First segment of a robot finger: an actuator turns it about the knuckle from straight to 85°, and it carries the fingertip. Datum: the knuckle pin; z along the finger, y toward its back.

Mating parts, all on 2 mm cross pins:
- Knuckle: a fixed tongue 8 mm thick, whose pin stays still. At the back the tongue reaches z 6.6.
- Fingertip: a tongue 8 mm thick, hinged at z 40, with a 4.2 mm radius round its pin.
- Actuator rod: a head 8.3 mm wide at y −10.4, z 4.9. It pushes and pulls with 150 N, and 195 N for moments.
- Coupling link: 2 mm thick and 2.6 mm wide. In the straight finger it crosses from y 4.1, z 2.9 to y −4.4, z 44.4 in the middle plane.

Neighbouring fingers stand 18.5 mm apart. The segment is visible and touches what the hand grips. Needed: 800 a year.

Three tongues and a link must fit in the middle of the segment, so it becomes two cheeks with an 8.6 mm gap. Each cheek is 2.7 mm thick, which makes the finger 14 mm wide and leaves 4.5 mm to the next one.

A bridge 2 mm thick joins the cheeks across the back. It runs from z 9.5 to 34, clear of the knuckle's tongue by 2.9 mm and of the fingertip by 1.8 mm, and the link passes under it. The palm side stays open. A lobe on each cheek reaches down to the rod's pin.

This small rounded shape with an inner gap is investment cast in A356, with 1.6 mm radii on its outer edges for the grip, and only the pin holes are reamed. The knuckle's hole has play, because the segment turns on that pin. The other two grip theirs. At 195 N the rod's pin presses on the cheeks with 195 / (2 × 2.7 × 2) = 18 MPa.

CAD program (CadQuery, mm):

```python
"""Finger phalanx."""

import math
import cadquery as cq


def sin(angle):
    return math.sin(math.radians(angle))


def cos(angle):
    return math.cos(math.radians(angle))


FIRST = 40
CHEEK_GAP = 8.6
FINGER_WIDTH = 14
PIN = 2
ROD_CRANK = 11.5
ROD_ANGLE = 65
ROD_END = (-ROD_CRANK * sin(ROD_ANGLE), ROD_CRANK * cos(ROD_ANGLE))  # on the first phalanx


def block(x, y, z):
    """A box from and to along each axis."""
    return cq.Workplane("XY", origin=(x[0], y[0], z[0])).box(x[1] - x[0], y[1] - y[0], z[1] - z[0], centered=False)


def both(width):
    return -width / 2, width / 2


def belt(*circles):
    """The outline round circles (x, y, radius), which are listed counter-clockwise; a negative radius makes a hollow."""
    spans = []
    for (x, y, r), (u, v, s) in zip(circles, circles[1:] + circles[:1]):
        out = math.degrees(math.atan2(v - y, u - x) - math.acos((r - s) / math.hypot(u - x, v - y)))
        spans.append(((x + r * cos(out), y + r * sin(out)), (u + s * cos(out), v + s * sin(out))))
    outline = cq.Workplane("YZ").moveTo(*spans[0][0])
    for (_, b), (c, _) in zip(spans, spans[1:] + spans[:1]):
        outline = outline.lineTo(*b).tangentArcPoint(c, relative=False)
    return outline.close()


def pin_bores(width, held, running):
    """Reamed across: tight where the pin is held, with play where the piece turns on it."""
    side = cq.Workplane("YZ", origin=(-width / 2 - 1, 0, 0))
    tight = side.pushPoints(held).circle((PIN - 0.02) / 2).extrude(width + 2)
    loose = side.pushPoints(running).circle((PIN + 0.04) / 2).extrude(width + 2)
    return tight.union(loose)


def phalanx_body():
    return (
        belt((0.2, 0, 6.8), (1, FIRST, 6), (-13, 17, -6), (*ROD_END, 3))
        .extrude(FINGER_WIDTH / 2, both=True)
        .faces("|X")
        .edges()
        .fillet(1.6)
    )


def phalanx_room():
    """Between the cheeks, under the bridge across the finger's back."""
    room = block(both(CHEEK_GAP), (-30, 10), (-10, FIRST + 10))
    return room.cut(block(both(CHEEK_GAP), (5, 10), (9.5, FIRST - 6)))


result = (
    phalanx_body()
    .cut(phalanx_room())
    .cut(pin_bores(FINGER_WIDTH, [ROD_END, (0, FIRST)], [(0, 0)]))
)
```
